We need the small gear that drives the hollow input of a robot's last reducer. It meshes with a hardened spur gear of 51 teeth, module 1, 20° pressure angle, 10 mm wide, at 40 mm between centres.

It sits on the end of an 8 mm shaft with a 2 × 2 × 10 mm key and must not work loose. Peak torque is 1 N m at up to 4,400 rpm, reversing all the time, in grease. A 30:1 reducer follows, so a little play between the teeth does no harm.

The room for it is a pocket 33 mm across and 14 mm long, with the big gear's teeth starting 2 mm from its rear end. One per robot, 400 robots a year.

Centre distance and module leave 80 − 51 = 29 teeth. The tip circle is then 31 mm, 1 mm clear of the pocket all round. I make the gear 12 mm wide, so it overlaps its mate by 1 mm at each end and small errors along the shaft don't matter.

The tooth force is 1 / 0.0145 = 69 N, which bends a tooth with only some 20 MPa. Wear under constant reversal decides the material: 16MnCr5, hobbed and then case-hardened. The teeth aren't ground afterwards. They are cut 0.06 mm thin to allow for distortion, and the reducer divides that play by 30.

Only the bore is ground, to 7.98 mm, so that it grips the 8 mm shaft. A broached keyway carries the torque, with about 8 mm of steel left between it and the tooth roots.

CAD program (CadQuery, mm):

```python
"""Twist pinion."""

import math
import cadquery as cq

PRESS = 0.02  # off the diameter of a bore that grips
BACKLASH = 0.06  # in modules, off the teeth of each gear, which are hardened and not ground
KEYWAY_RISE = {2: 1, 3: 1.4, 5: 2.3, 6: 2.8}  # DIN 6885: from the bore to the keyway's floor
SHAFT_D = 8
J6_PINION_TEETH = 29
J6_MODULE = 1
J6_GEAR_W = 10


def involute_flank(module, teeth, backlash, radii):
    """Half the angle, in radians, that a 20 degree involute tooth spans at each radius."""
    pitch = module * teeth / 2
    base = pitch * math.cos(math.radians(20))
    roll = lambda r: math.tan(a := math.acos(min(base / r, 1))) - a
    return [(math.pi * module / 2 - backlash) / (2 * pitch) + roll(pitch) - roll(r) for r in radii]


def spur(module, teeth, z0, z1):
    """A spur gear's blank with its teeth, one of them on +X."""
    pitch = module * teeth / 2
    root, tip = pitch - 1.25 * module, pitch + module
    start = max(root, pitch * math.cos(math.radians(20)))
    radii = [start + (tip - start) * f for f in (0, 0.15, 0.4, 0.7, 1)]
    halves = involute_flank(module, teeth, BACKLASH * module, radii)
    at = lambda r, a: (r * math.cos(a), r * math.sin(a))
    step = math.tau / teeth
    outline = cq.Workplane("XY", origin=(0, 0, z0)).moveTo(*at(root, -halves[0]))
    for k in range(teeth):
        a = k * step
        rising = [at(r, a - h) for r, h in zip(radii, halves)]
        falling = [at(r, a + h) for r, h in zip(radii, halves)][::-1]
        if start > root:
            outline = outline.lineTo(*rising[0])
        outline = (
            outline.spline(rising[1:], includeCurrent=True)
            .threePointArc(at(tip, a), falling[0])
            .spline(falling[1:], includeCurrent=True)
        )
        if start > root:
            outline = outline.lineTo(*at(root, a + halves[0]))
        outline = outline.threePointArc(at(root, a + step / 2), at(root, a + step - halves[0]))
    return outline.close().extrude(z1 - z0)


def keyway(bore, width, z0, z1):
    depth = bore / 2 + KEYWAY_RISE[width]
    return (
        cq.Workplane("XY", origin=(0, 0, z0))
        .box(depth, width, z1 - z0, centered=(False, True, False))
    )


J6_PINION_W = J6_GEAR_W + 2
BORE_R = (SHAFT_D - PRESS) / 2

# The bore, with its lead-in at the bottom
bore = (
    cq.Workplane("XZ")
    .polyline([(0, 0), (4.3, 0), (BORE_R, 0.3), (BORE_R, J6_PINION_W), (0, J6_PINION_W)])
    .close()
    .revolve(360, (0, 0, 0), (0, 1, 0))
)

result = (
    spur(J6_MODULE, J6_PINION_TEETH, 0, J6_PINION_W)
    .cut(bore)
    .cut(keyway(SHAFT_D, 2, 0, J6_PINION_W))
)
```
